This part covers the outside of a robot's right mast column, 195 mm deep, from 327 to 2,749 mm above the floor, and hides the lift rail on its front. A lift plate runs past 40 mm ahead of the column's front face. Measured back from that face, it must let through M8 bolts at 170 (31.5 and 71.5 below shelves at 551, 1,076, 1,601 and 2,126), four M6 on a 32 mm square round 93 at height 2,695, a screen's four M4 on a 75 mm square round 100 and its 20 mm lead bush at 173, both at 1,397, and a 22 mm stop button at 141 and 1,677. It must also clear the tips of two M4 at 123, 12 above and below 1,480, which are driven from inside the column and end level with its outside. The mast must stay tight with the cover off. 200 a year.

A long, light cover with no load is sheet work: 1.5 mm 5052, laser cut, bent along both edges and powder coated.

The front lip is 59 mm deep and hides the rail. Its inside stands 43.5 mm ahead of the column, so the lift plate passes with 3.5 mm to spare. The rear lip is 33 mm deep. Together they stiffen a sheet 2,422 mm long.

The mast's own bolts also hold the cover, but only every second one. Those heads clamp the sheet through close holes. The others sit directly on the column, or on steel sleeves in it, inside holes of 15.5 and 12 mm, wider than their heads. With the clamping half removed, the rest keep the mast together.

Two more M4 screws hold the foot.

The part in build123d (millimetres):

```python
"""Right cladding. x points back, and the column's front face is at x = 145; its outside is at y = -418.5, and z = 0 is the floor."""

import math
from build123d import *

LEFT = (0, 1, 0)
RIGHT = (0, -1, 0)
AFT = (1, 0, 0)
SIDES = (1, -1)
CLEAR = {3: 3.4, 4: 4.5, 5: 5.5, 6: 6.6, 8: 9, 10: 11}
STOP_HOLE = 22.5
MAST_FRONT, MAST_BACK, MAST_Y, MAST_TOP = 100, 345, 420, 2750
CLAD_T, CLAD_R, CLAD_FOOT, CLAD_LIPS = 1.5, 4, 327, (59, 33)
CLAD_SCREWS = [(x, CLAD_FOOT + 7) for x in (165, 322)]  # hidden inside the robot's base
LEAD_HOLE = 20
CHAIN_ANCHOR = 1480
CHAIN_EAR_X = 268
SHAFT_X = 238
IDLER_Z = 2695
IDLER_HOLES = 32
SCREEN_AT = (217, 1397)
SCREEN_MOUNT_X = 245
VESA = 75
SCREEN_LEAD_X = 318
MAST_STOP_AT = (286, 1677)
TRAY_Z = [551 + 525 * k for k in range(4)]
TRAY_T = 1.5
TRAY_BEAM_X = 315
TRAY_PORTS = (30, 70)


def contour(corners, inset=0.0):
    """A face inside corners (u, v) or (u, v, radius), its outline moved inward by inset."""
    spots = [Vector(c[0], c[1]) for c in corners]
    radii = [c[2] if len(c) > 2 else 0 for c in corners]
    if sum(a.cross(b).Z for a, b in zip(spots, spots[1:] + spots[:1])) < 0:
        spots, radii = spots[::-1], radii[::-1]
    edges, ends = [], []
    for before, spot, after, radius in zip(spots[-1:] + spots, spots, spots[1:] + spots[:1], radii):
        come, go = (spot - before).normalized(), (after - spot).normalized()
        turn = math.atan2(come.cross(go).Z, come.dot(go))
        inward = Vector(-(come + go).Y, (come + go).X).normalized()
        spot += inward * inset / math.cos(turn / 2)
        radius = max(radius - math.copysign(1, turn) * inset, 0) if radius else 0
        leg = radius * math.tan(abs(turn) / 2)
        ends.append((spot - come * leg, spot + go * leg))
        if radius:
            crown = spot + inward * math.copysign(radius / math.cos(turn / 2) - radius, turn)
            edges.append(Edge.make_three_point_arc(ends[-1][0], crown, ends[-1][1]))
    edges += [Edge.make_line(a[1], b[0]) for a, b in zip(ends, ends[1:] + ends[:1]) if (a[1] - b[0]).length > 1e-6]
    face = Face(Wire(edges))
    return face if face.normal_at().Z > 0 else -face


def panel(u0, u1, v0, v1, radius=0):
    return [(u0, v0, radius), (u1, v0, radius), (u1, v1, radius), (u0, v1, radius)]


def grid(us, vs):
    return [(u, v) for u in us for v in vs]


def square(u, v, side):
    return grid((u - side / 2, u + side / 2), (v - side / 2, v + side / 2))


def side(y):
    """Sketch plane with (u, v) = (x, z); it extrudes toward -y."""
    return Plane.XZ.offset(-y)


def on(plane, spots):
    return [plane.from_local_coords(tuple(spot)) for spot in spots]


def facing(point, way):
    """The place of a part whose own z points that way."""
    return Plane(point, x_dir=LEFT if abs(way[0]) > 0.9 else AFT, z_dir=way).location


def boss(diameter, length, points, way, mode=Mode.ADD):
    with Locations(*(facing(point, way) for point in points)):
        Cylinder(diameter / 2, length, align=(Align.CENTER, Align.CENTER, Align.MIN), mode=mode)


def drill(diameter, depth, points, way):
    boss(diameter, depth, points, way, Mode.SUBTRACT)


def flange(start, end, up, t, angle, outline, radius=None):
    """Bends a flange up (angle > 0) or down from the sheet's edge start-end, which lies on its underside with the sheet to its left.
    outline: the flange's length, or its corners (along the edge, outward). Returns the flange's plane."""
    start, along, up = Vector(start), (Vector(end) - Vector(start)), Vector(up)
    width, along = along.length, along.normalized()
    radius = radius or t
    hinge = Axis(start + up * (t + radius if angle > 0 else -radius), -along if angle > 0 else along)
    edge = Plane(start, x_dir=along, z_dir=along.cross(up)) * contour(panel(0, width, 0, t))
    revolve(edge, hinge, abs(angle))
    swung = Edge.make_line(start, start + up).rotate(hinge, abs(angle))
    plane = Plane(swung @ 0, x_dir=along, z_dir=swung % 0)
    corners = outline if isinstance(outline, list) else [(0, 0), (width, 0), (width, outline, min(t, 2)), (0, outline, min(t, 2))]
    extrude(plane * contour([(c[0], -c[1], *c[2:]) for c in corners]), t, dir=plane.z_dir)
    return plane


def tray_bolts():
    return [(TRAY_BEAM_X, z - TRAY_T - drop) for z in TRAY_Z for drop in TRAY_PORTS]


def stub_screws():
    return square(SHAFT_X, IDLER_Z, IDLER_HOLES)


def anchor_screws():
    return [(CHAIN_EAR_X, CHAIN_ANCHOR + s * 12) for s in SIDES]


def screen_mount_screws():
    return square(SCREEN_MOUNT_X, SCREEN_AT[1], VESA)


def screen_side_holes(y, depth, screw, lead):
    drill(screw, depth, on(side(y), screen_mount_screws() + anchor_screws()), LEFT)
    drill(STOP_HOLE, depth, on(side(y), [MAST_STOP_AT]), LEFT)
    drill(*lead, on(side(y), [(SCREEN_LEAD_X, SCREEN_AT[1])]), LEFT)


def make_left_cladding():
    """Half of the tray bolts and stub screws sit in clearance holes, so that it comes off a mast that stays tight."""
    t, top, bend = CLAD_T, MAST_TOP - 1, CLAD_T + CLAD_R
    x0, x1 = MAST_FRONT + bend, MAST_BACK - bend
    with BuildPart() as skin_sheet:
        extrude(side(MAST_Y) * contour(panel(x0, x1, CLAD_FOOT, top)), t)
        flange((x0, MAST_Y, top), (x0, MAST_Y, CLAD_FOOT), RIGHT, t, 90, panel(0, top - CLAD_FOOT, 0, CLAD_LIPS[0] - bend), CLAD_R)
        flange((x1, MAST_Y, CLAD_FOOT), (x1, MAST_Y, top), RIGHT, t, 90, panel(0, top - CLAD_FOOT, 0, CLAD_LIPS[1] - bend), CLAD_R)
        for spots, size in ((tray_bolts(), 8), (stub_screws(), 6)):
            drill(CLEAR[size] + 0.4, t, on(side(MAST_Y), spots[1::2]), RIGHT)
            drill(BUTTON_HEAD[size][0] + 1.5, t, on(side(MAST_Y), spots[::2]), RIGHT)
        drill(CLEAR[4] + 0.5, t, on(side(MAST_Y), CLAD_SCREWS), RIGHT)
    return skin_sheet.part


BUTTON_HEAD = {3: (5.7, 1.65), 4: (7.6, 2.2), 5: (9.5, 2.75), 6: (10.5, 3.3), 8: (14, 4.4)}

with BuildPart() as skin_sheet:
    add(make_left_cladding().mirror(Plane.XZ))
    screen_side_holes(-MAST_Y, CLAD_T, CLEAR[4] + 0.5, (LEAD_HOLE + 1.5, CLAD_T))

result = skin_sheet.part
```
